A small circuit board with a slotted sensor watches a flag on a wire cutter's shaft. This piece holds the board behind the machine's front plate. Heights count from the shaft's axis, depths from the plate's rear face.

- Plate: two M4 threads, 6 mm either side of the axis, at a height of 26.5 mm. Keys reach them from the rear.
- Board: 34 mm wide, lying level with its underside at 32.5 mm. It has two 3.2 mm holes, 12 mm either side of the axis, at a depth of 6 mm, and is screwed down from above.
- Flag: 27 mm in radius, turning at a depth of 23.5 mm and beyond. It has 2 mm of room either side in the sensor's slot.
- Load: the board's few grams, and the cutter's vibration.
- Indoors, behind covers, no oil.
- One per machine, so 500 a year.

The sensor's slot leaves the flag 2 mm on either side, so a sawn and drilled block is accurate enough. I cut 34 mm, the board's width, from 12 mm square aluminium bar. The bar's own faces then carry the board and sit on the plate, and nothing needs milling.

The 12 mm section suits both sets of holes. The M4 threads lie 6 mm below the board, which is the middle of the block's height. The board's holes lie 6 mm behind the plate, the middle of its depth.

Two 4.5 mm holes run through from the rear for the M4 screws. Two M3 threads run from top to bottom, outside them. The holes cross at right angles with 2.25 mm of metal between them.

The block ends 12 mm behind the plate, 11.5 mm short of the flag. Aluminium drills and taps easily, and behind the covers it can stay uncoated.

CAD program (build123d, mm):

```python
"""Sensor block. The sensor's board lies on z = 0; y runs rearward from the plate."""

from build123d import *

SENSOR_BLOCK = (34, 12, 12)
SENSOR_BLOCK_PITCH = 12
SENSOR_BOARD_PITCH = 24
CLEAR = {3: 3.4, 4: 4.5, 5: 5.5, 6: 6.6}
LOW = (Align.CENTER, Align.CENTER, Align.MIN)


def aimed(at, way):
    return Location(Plane(origin=at, z_dir=way))


def block(x, y, z, mode=Mode.ADD):
    """A box between pairs of coordinates."""
    with Locations((min(x), min(y), min(z))):
        Box(*(abs(b - a) for a, b in (x, y, z)), align=Align.MIN, mode=mode)


def span(size, middle=0):
    return middle - size / 2, middle + size / 2


def bore(points, d, z0, z1):
    """Holes along z between two levels."""
    with Locations(*[(x, y, min(z0, z1)) for x, y in points]):
        Cylinder(d / 2, abs(z1 - z0), align=LOW, mode=Mode.SUBTRACT)


def drill(points, way, d, depth):
    """Holes that enter at points and run along way."""
    with Locations(*[aimed(p, way) for p in points]):
        Cylinder(d / 2, depth, align=LOW, mode=Mode.SUBTRACT)


w, d, h = SENSOR_BLOCK
with BuildPart() as body:
    block(span(w), (0, d), (-h, 0))
    drill([(x, 0, -h / 2) for x in span(SENSOR_BLOCK_PITCH)], (0, 1, 0), CLEAR[4], d)
    bore([(x, d / 2) for x in span(SENSOR_BOARD_PITCH)], 3, -h, 0)

result = body.part
```
